On the pot's side of a lift-off lid hinge, one piece carries the lid at every angle and stops it when it falls open. Heights are from the pot's floor, radii from its centre line.

- Pot wall: 84 mm radius, with a flat 23 mm wide and 14 mm high at height 53.5. The rim reaches radius 91.1 and height 80.
- Hinge axis: radius 98, height 81.
- The lid's half is a curl of 4 mm bore, 7 mm outside and 14 mm wide, with a 1.9 mm mouth that faces outward and about 25° down when the lid is 110° open.
- At 135° two shoulders on the lid's half, between 14 and 20 mm across, come down outside the axis and must land on something.
- A dropped lid gives about 2.2 N·m at that stop.
- The 0.25 kg lid must stay on by its own weight, yet lift off by hand.
- Heat, grease and washing.
- 20,000 a year.

The curl's mouth settles the pin: a flat bar 3 × 1.5 mm passes 1.9 mm edgewise and no other way. The bar can then be part of the strip, so the whole bracket is one stamping.

A neck leans out 25° past the rim and turns square into a shelf. A slot 15 mm wide takes the 14 mm curl and guides it sideways, and the strip left beyond it is the bar. The shelf slopes, so the way off the bar is uphill and the lid's weight holds it on.

Two ears reach 7.5 mm beyond the bar and catch the shoulders. Beside the slot 13 mm of width is left. In 1.5 mm S355 that folds at 355 × 13 × 1.5²/4 = 2.6 N·m, above the 2.2 of a dropped lid, though the surface yields from 1.7. The tight bends call for the cold-forming grade.

The foot, 48 × 9 mm, has a flat middle and curved wings, with a spot weld in each. Bare S355 would rust in the wash, so the bracket is coated together with the pot, after welding, in a heat-proof ceramic paint.

The part in FreeCAD (millimetres):

```python
"""Hinge bracket, lying on the back of its foot: x is up the pot's wall and z out of it, with the origin at height 53.5 and radius 83.2."""

import FreeCAD as App
import Part
from FreeCAD import Vector
from math import cos, pi, radians, sin, tan

WALL_R = 84
STRIP = 1.5  # thickness
BEND_R = 1.2  # inside
EDGE_R = 0.8
FOOT_L, FOOT_W, FOOT_MID = 48, 9, 24
WING_R, WING_FLAT, WING_TIP = 3, 2.5, 1.6
FOOT_Z = 53.5  # middle of the foot, above the pot's floor
NECK_ROOT, NECK_LEAN = 6.5, 25  # the neck leans out past the rim
HINGE_R, HINGE_Z = 98, 81
BAR_W = 3
NECK_L, NECK_W, SHELF_W = 13, 21, 28
SLOT_L, SLOT_W = 15, 7  # the slot runs through the bend and down the neck
EAR_L = 7.5  # two ears beyond the bar are the open stop

TAB_BEND = BEND_R + STRIP / 2


def outline(start, *steps):
    """A closed face; a step is (end,) for a line or (middle, end) for an arc."""
    edges = []
    here = start
    for *middle, end in steps:
        curve = Part.Arc(here, middle[0], end) if middle else Part.LineSegment(here, end)
        edges.append(curve.toShape())
        here = end
    edges.append(Part.LineSegment(here, start).toShape())
    return Part.Face(Part.Wire(edges))


def flat_depth(radius):
    """How far inside a wall of this radius the middle of a foot lies."""
    land = (FOOT_MID / 2 + WING_FLAT) / radius
    return radius * (1 - cos(land)) - WING_FLAT * sin(land)


def foot(radius):
    """A foot on z = 0 for a wall of this radius: flat, a knee, and then round the wall."""
    land, tip = (run / radius for run in (FOOT_MID / 2 + WING_FLAT, FOOT_L / 2 - WING_TIP))
    mid = (land + tip) / 2
    flat = radius * sin(land) - WING_FLAT * cos(land) - WING_R * tan(land / 2)

    def knee(height, angle):
        r = WING_R + height
        return Vector(-FOOT_W / 2, flat + r * sin(angle), r * cos(angle) - WING_R)

    def wall(height, angle, run=0):
        r = radius + height
        return Vector(
            -FOOT_W / 2,
            r * sin(angle) + run * cos(angle),
            flat_depth(radius) - radius + r * cos(angle) - run * sin(angle),
        )

    wing = outline(
        Vector(-FOOT_W / 2, 0, 0),
        (knee(0, 0),),
        (knee(0, land / 2), knee(0, land)),
        (wall(0, land),),
        (wall(0, mid), wall(0, tip)),
        (wall(0, tip, WING_TIP),),
        (wall(STRIP, tip, WING_TIP),),
        (wall(STRIP, tip),),
        (wall(STRIP, mid), wall(STRIP, land)),
        (knee(STRIP, land),),
        (knee(STRIP, land / 2), knee(STRIP, 0)),
        (Vector(-FOOT_W / 2, 0, STRIP),),
    ).extrude(Vector(FOOT_W, 0, 0))
    return wing.fuse(wing.mirror(Vector(0, 0, 0), Vector(0, 1, 0)))


def bracket_tab():
    """The neck leans out past the rim and turns into the shelf: slot, bar and two ears."""
    lean = radians(NECK_LEAN)
    half = STRIP / 2

    # knee and hinge pin, measured from the root along the neck and square to it
    dx = HINGE_Z - FOOT_Z - NECK_ROOT
    dz = HINGE_R - (WALL_R - flat_depth(WALL_R)) - half
    knee = dx * cos(lean) + dz * sin(lean)
    pin = dz * cos(lean) - dx * sin(lean)
    end = pin + BAR_W / 2 + EAR_L
    root_run = TAB_BEND * tan(lean / 2)

    def at(along, up):
        return Vector(
            NECK_ROOT + along * cos(lean) - up * sin(lean),
            -SHELF_W / 2,
            half + along * sin(lean) + up * cos(lean),
        )

    def bend(along, r, angle):
        return at(along + r * sin(angle), TAB_BEND - r * cos(angle))

    tab = outline(
        Vector(FOOT_W / 2, -SHELF_W / 2, 0),
        (Vector(NECK_ROOT - root_run, -SHELF_W / 2, 0),),
        (bend(root_run, BEND_R + STRIP, -lean / 2), at(root_run, -half)),
        (at(knee - TAB_BEND, -half),),
        (bend(knee - TAB_BEND, BEND_R + STRIP, pi / 4), at(knee + half, TAB_BEND)),
        (at(knee + half, end),),
        (at(knee - half, end),),
        (at(knee - half, TAB_BEND),),
        (bend(knee - TAB_BEND, BEND_R, pi / 4), at(knee - TAB_BEND, half)),
        (at(root_run, half),),
        (bend(root_run, BEND_R, -lean / 2), Vector(NECK_ROOT - root_run, -SHELF_W / 2, STRIP)),
        (Vector(FOOT_W / 2, -SHELF_W / 2, STRIP),),
    ).extrude(Vector(0, SHELF_W, 0))

    # lengths on the strip are measured along its middle, round the bends
    neck_end = NECK_L - (NECK_ROOT - FOOT_W / 2) + 2 * root_run - TAB_BEND * lean
    bar = pin - BAR_W / 2
    slot_start = knee - TAB_BEND - (SLOT_W - (bar - TAB_BEND) - TAB_BEND * pi / 2)

    # cutters with x along the neck and z square to it
    neck_sides = [
        Part.makeBox(20, (SHELF_W - NECK_W) / 2, 10, Vector(neck_end - 20, y, -5))
        for y in (-SHELF_W / 2, NECK_W / 2)
    ]
    slot = Part.makeBox(
        knee + STRIP - slot_start, SLOT_L, bar + STRIP, Vector(slot_start, -SLOT_L / 2, -STRIP)
    )
    stop = Part.makeBox(
        2 * STRIP, SLOT_L, 2 * EAR_L, Vector(knee - STRIP, -SLOT_L / 2, bar + BAR_W)
    )
    for cutter in neck_sides + [slot, stop]:
        cutter = cutter.rotated(Vector(0, 0, 0), Vector(0, 1, 0), -NECK_LEAN)
        tab = tab.cut(cutter.translated(Vector(NECK_ROOT, 0, half)))
    return tab


bracket = foot(WALL_R).fuse(bracket_tab()).removeSplitter()
corners = [
    e
    for e in bracket.Edges
    if isinstance(e.Curve, Part.Line) and abs(e.Length - STRIP) < 1e-4 and abs(e.CenterOfMass.y) > 1
]
result = bracket.makeFillet(EDGE_R, corners)
Part.show(result)
```
